A laboratory shaker carries its tray round a 3 mm circle at up to 1,200 rpm. An eccentric journal, 1.5 mm off the drive shaft's axis, moves it. This part balances the pull of the moving mass.

- Moving mass: 0.95 kg with the tray empty, 1.45 kg with it full. Each kilogram pulls with 24 N. At most 10 N may remain in either state.
- It turns with the shaft, on the 12.005 mm eccentric journal, and rests on a shoulder at z = 0.
- The journal has a flat on the side of the throw, 5.5 mm from the journal's centre and centred at z = 4 mm.
- The fixed chassis lies at z = -2 mm and the shaking plate at z = 10 mm.
- Three idler cranks stand around it. Their nearest faces are 37.5 mm from the shaft's axis.
- It goes on from above, before the journal's bearing.
- Dry surroundings; 600 a year.

The remainder stays under 10 N in both states if the weight cancels between 1.04 and 1.36 kg. I take about 1.09 kg, which asks for 1.09 x 1.5 = 1.6 kg mm about the shaft. Full load then leaves 0.36 x 24 = 9 N.

A half-disc puts the metal far out on the side away from the throw. At 36 mm radius it passes the idler cranks with about 1.5 mm to spare, and 8 mm of steel gives the moment. Aluminium would need 23 mm of height, where there are 10. The 8 mm also leaves 2 mm under the shaking plate.

The outline is laser-cut from S235 plate, tumbled and zinc-plated, with the bore kept free of zinc at 12.02 mm for a close fit. A 14 mm radius hub closes round the journal and gives an M4 set screw about 8 mm of thread. The screw stands on the throw's side, so the weight's own pull presses it onto the flat.

The model, in build123d:

```python
"""Counterweight."""

from build123d import *

UP = (Align.CENTER, Align.CENTER, Align.MIN)
CUT = Mode.SUBTRACT
ECCENTRIC_D = 12
WEIGHT_BORE = ECCENTRIC_D + 0.02
WEIGHT_R, WEIGHT_HUB_R, WEIGHT_T = 36, 14, 8
WEIGHT_SCREW_Z = WEIGHT_T / 2


def set_screw_hole(z, d=4):
    with Locations(Pos(0, 0, z) * Rot(0, 90, 0)):
        Cylinder(d / 2, 20, align=UP, mode=CUT)


with BuildPart() as weight:
    with BuildSketch() as outline:
        Circle(WEIGHT_R)
        split(bisect_by=Plane.YZ, keep=Keep.BOTTOM)
        Circle(WEIGHT_HUB_R)
        fillet(outline.vertices().filter_by(lambda v: abs(v.X) < 0.01), 3)
    extrude(amount=WEIGHT_T)
    Hole(WEIGHT_BORE / 2)
    set_screw_hole(WEIGHT_SCREW_Z)

result = weight.part
```
